Each drive wheel of an indoor robot hangs on a swing arm that rocks in a forked block. This pin is the hinge.
- Datum: one outer face of the block. The cheeks lie at 0 to 11.55 and 39.25 to 50.8 mm, with reamed 12 mm bores.
- The arm fills the gap between them with two plastic bushes of 12 mm bore, whose middles are 18.4 mm apart.
- It rocks 5.6 degrees each way, unlubricated.
- Worst load: 450 N across the pin and a tilting moment of 32 N m along it.
- The pin goes in from one side and must come out again for service. Once fitted, it has 5 mm of room beyond each face. In the finished robot a skid stands in line with the pin, 25 mm off the block's outboard face; the inboard side is open.
- 400 a year.

The bores set the diameter, so I check whether 12 mm is enough. The tilting moment puts 32 / 0.039 = 820 N on one cheek, and half the cross load adds 225. With 10.4 mm from the cheek's middle to the bush's, that is 10.9 N m of bending. The section has 168 mm³, which gives 65 MPa. C45 carries that easily and gives the plastic bushes a hard, smooth surface.

The pin is turned to 11.96 mm, so it slides in by hand. A head of 18 × 3 mm stops it on one side. On the other, a 9 mm groove starts 0.2 mm beyond the cheek and takes a standard clip, which comes off with a screwdriver. The shank ends 4.2 mm past the face, with a chamfer to find the bores. To come out, the pin must travel 55 mm. With its head outboard, the skid would stop it after 22 mm, so I fit it with its head inboard, and it comes out on the open side. The clip is then outboard, where 21 mm between the shank's end and the skid leave room for the screwdriver. Blackening gives light protection and adds almost no thickness.

The part in CadQuery (millimetres):

```python
"""Pivot pin, fitted with its head inboard. z = 0 is the block's outer face under the head; the shank runs from there toward -z."""

import cadquery as cq

PIN_D = 12
PIN_HEAD = (18, 3)
CLIP_GROOVE = (9, 1.15)
BLOCK = (25, 50.8, 63)
PIN_GROOVE = -BLOCK[1] - 0.2
PIN_PROFILE = [(PIN_HEAD[0] - 1, PIN_HEAD[1]), (PIN_HEAD[0], PIN_HEAD[1] - 0.5), (PIN_HEAD[0], 0), (PIN_D - 0.04, 0), (PIN_D - 0.04, PIN_GROOVE), (CLIP_GROOVE[0], PIN_GROOVE),
               (CLIP_GROOVE[0], PIN_GROOVE - CLIP_GROOVE[1]), (PIN_D - 0.04, PIN_GROOVE - CLIP_GROOVE[1]), (PIN_D - 0.04, PIN_GROOVE - 3.2), (PIN_D - 1.64, PIN_GROOVE - 4)]
profile = [(0, PIN_PROFILE[0][1]), *PIN_PROFILE, (0, PIN_PROFILE[-1][1])]

result = (
    cq.Workplane("XZ")
    .polyline([(d / 2, z) for d, z in profile])
    .close()
    .revolve(360, (0, 0, 0), (0, 1, 0))
)
```
